- Tells a slotted optical sensor that a moving carriage is home. The same piece must serve three axes: 900 a year.
- Datum: the sensor's mounting face, and the middle line of its slot, which runs along the travel.
- Sensor: slot 5 wide, floor 5.5 above the datum face, top at 15. Its two screw heads, in line with the slot, also reach 5.5.
- Carriage: a flat face 28 above the datum face, looking at the sensor. It has two M3 threads 10 apart along the travel, 13 to one side of the slot's middle line.
- At the end of travel the light beam lies 6 to 8 mm beyond the midpoint of those threads, and must be covered.
- Speeds up to 800 mm/s; no contact, no load. Dry indoor air.

A small angle is enough: one leg under the carriage, one blade in the slot. I cut it from 1.21 mm steel by laser, bend it once, tumble it and zinc plate it.

The blade hangs 21 mm down, so its tip runs 7 mm above the sensor's mounting face. That puts it 8 mm into the slot, yet 1.5 mm above both the slot's floor and the screw heads it passes over.

The blade is centred on the slot's middle line, with 1.9 mm free on each side, so the carriage needs no fine setting.

It is 20 mm long, 10 mm each way from the screws' midpoint. The beam is therefore cut 2 to 4 mm before the end of travel. The piece is symmetrical along the travel, so there is no left or right version to mix up.

The part in FreeCAD (millimetres):

```python
"""Flag. z = 0 is the carriage's face, 28 above the sensor's mounting face, and the blade hangs toward -z. x runs along the travel from the screws' midpoint; y = 0 is the slot's middle line."""

import math
import FreeCAD as App
import Part
from FreeCAD import Vector


def both(half, middle=0):
    return (middle - half, middle + half)


def grid(across, along):
    return [(a, b) for a in across for b in along]


COVER_T = 1.21
BEND_R = 1.6
COVER_B = BEND_R + COVER_T
CLEAR = {3: 3.4, 4: 4.5, 5: 5.5, 6: 6.6, 8: 9.0, 10: 11.0}
FLAG_L = 20
FLAG_H = 21
FLAG_LEG = 18
FLAG_SCREWS = grid(both(5), (-13,))

blade = COVER_T / 2
start = -FLAG_L / 2
centre = Vector(start, blade - COVER_B, -COVER_B)
outward = Vector(0, math.sin(math.radians(45)), math.cos(math.radians(45)))

# Section of the bent sheet, from the leg's end round the outer face and back
p1 = Vector(start, -FLAG_LEG, 0)
p2 = Vector(start, blade - COVER_B, 0)
p3 = Vector(start, blade, -COVER_B)
p4 = Vector(start, blade, -FLAG_H)
p5 = Vector(start, -blade, -FLAG_H)
p6 = Vector(start, -blade, -COVER_B)
p7 = Vector(start, blade - COVER_B, -COVER_T)
p8 = Vector(start, -FLAG_LEG, -COVER_T)

section = Part.Wire([
    Part.LineSegment(p1, p2).toShape(),
    Part.Arc(p2, centre + outward * COVER_B, p3).toShape(),
    Part.LineSegment(p3, p4).toShape(),
    Part.LineSegment(p4, p5).toShape(),
    Part.LineSegment(p5, p6).toShape(),
    Part.Arc(p6, centre + outward * BEND_R, p7).toShape(),
    Part.LineSegment(p7, p8).toShape(),
    Part.LineSegment(p8, p1).toShape(),
])
flag = Part.Face(section).extrude(Vector(FLAG_L, 0, 0))

for x, y in FLAG_SCREWS:
    flag = flag.cut(Part.makeCylinder(CLEAR[3] / 2, COVER_T + 2, Vector(x, y, -COVER_T - 1)))

result = flag
Part.show(result)
```
